- One of three contacts on a small motor's commutator; it passes current from a brush to the coils, 1.6 A in a stall at 12 V.
- Datum: the floor of the slots in the plastic hub's flange, where the contact seats; distances run rearward along the axis.
- Hub: a 5.22 mm barrel, with ribs 0.6 mm wide up to 2.8 mm radius between the contacts. Slots 1.3 mm wide and 0.4 mm deep in the flange, 120° apart, set the angle.
- Brush: runs on a 6 mm track, from 2.5 to 4.7 mm.
- Nylon ring: grips the track from 0.4 to 1.9 mm.
- Ring varistor: 8.2 mm bore, 11 mm outside, soldered on at 0.4 mm.
- Two coil ends of 0.14 mm wire are wrapped and soldered at about 6.5 mm radius.
- Up to 5,200 rpm; 600,000 a year.

Copper carries the current, solders well and bends tightly. The piece is blanked from 0.4 mm strip, then curved and its tang turned out in one stroke. One piece from track to coil means no joint in between.

The shell is 5.8 mm long, so it runs 1.1 mm past the brush, and the nylon ring still has its own length near the tang. Neighbouring shells stand about 0.58 mm apart at their nearest, and their edges, trimmed square to the die, clear the hub's ribs.

The tang is 1.2 mm wide, to drop into the flange's slot, and as thick as the slot is deep. It reaches 7.4 mm radius, past the varistor, so its rear face offers a flat to solder that to. The end is a T, 2.2 mm wide and 0.7 long. The coil ends are wrapped round the neck behind it and can't slip outward before they are soldered. The bend has a 0.35 mm radius.

The part in FreeCAD (millimetres):

```python
"""Segment. A copper shell about +x with its T-headed tang turned outward at z = 0, the floor of the hub's slots; rearward is -z."""

import math
import FreeCAD as App
import Part
from FreeCAD import Vector

POLES = 3
COMMUTATOR_D, SEGMENT_T, SEGMENT_L, SEGMENT_GAP, TANG_W, TANG_R, TANG_BEND_R = 6, 0.4, 5.8, 0.6, 1.2, 7.4, 0.35
TANG_HEAD_W, TANG_HEAD_L = 2.2, 0.7  # the coils' ends are wrapped round the neck behind this head


def polar(radius, angle):
    a = math.radians(angle)
    return Vector(radius * math.cos(a), radius * math.sin(a), 0)


def half_turn(wire):
    """Revolve a half section, drawn in the XZ plane, through the half turn about +x."""
    face = Part.Face(wire)
    face.rotate(Vector(0, 0, 0), Vector(0, 0, 1), -90)
    return face.revolve(Vector(0, 0, 0), Vector(0, 0, 1), 180)


r, neck = COMMUTATOR_D / 2, SEGMENT_T + TANG_BEND_R
edge = polar(r - SEGMENT_T / 4, 180 / POLES - math.degrees(SEGMENT_GAP / COMMUTATOR_D))

# the tang's bend: two arcs about one centre
outer, inner = neck - 0.01, TANG_BEND_R - 0.01
bend = Vector(r + inner, 0, -SEGMENT_T - inner)
diagonal = Vector(-math.sqrt(0.5), 0, math.sqrt(0.5))
p1 = Vector(r - SEGMENT_T, 0, -neck)
p2 = Vector(r - SEGMENT_T, 0, -outer)
p3 = Vector(r - SEGMENT_T + outer, 0, 0)
p4 = Vector(TANG_R, 0, 0)
p5 = Vector(TANG_R, 0, -SEGMENT_T)
p6 = Vector(r + inner, 0, -SEGMENT_T)
p7 = Vector(r, 0, -SEGMENT_T - inner)
p8 = Vector(r, 0, -neck)
section = Part.Wire([
    Part.LineSegment(p1, p2).toShape(),
    Part.Arc(p2, bend + diagonal * outer, p3).toShape(),
    Part.LineSegment(p3, p4).toShape(),
    Part.LineSegment(p4, p5).toShape(),
    Part.LineSegment(p5, p6).toShape(),
    Part.Arc(p6, bend + diagonal * inner, p7).toShape(),
    Part.LineSegment(p7, p8).toShape(),
    Part.LineSegment(p8, p1).toShape(),
])
tang = half_turn(section).common(
    Part.makeBox(2 * TANG_R, TANG_W, 2 * neck, Vector(0, -TANG_W / 2, -2 * neck)))
head = Part.makeBox(TANG_HEAD_L, TANG_HEAD_W, SEGMENT_T,
                    Vector(TANG_R - TANG_HEAD_L, -TANG_HEAD_W / 2, -SEGMENT_T))

shell = half_turn(Part.makePolygon([
    p1,
    p8,
    Vector(r, 0, -SEGMENT_L),
    Vector(r - SEGMENT_T, 0, -SEGMENT_L),
    p1,
]))
# the edges are trimmed square to the die
shell = shell.common(
    Part.makeBox(r, 2 * edge.y, SEGMENT_L, Vector(edge.x, -edge.y, -SEGMENT_L)))

result = tang.fuse([head, shell]).removeSplitter()
Part.show(result)
```
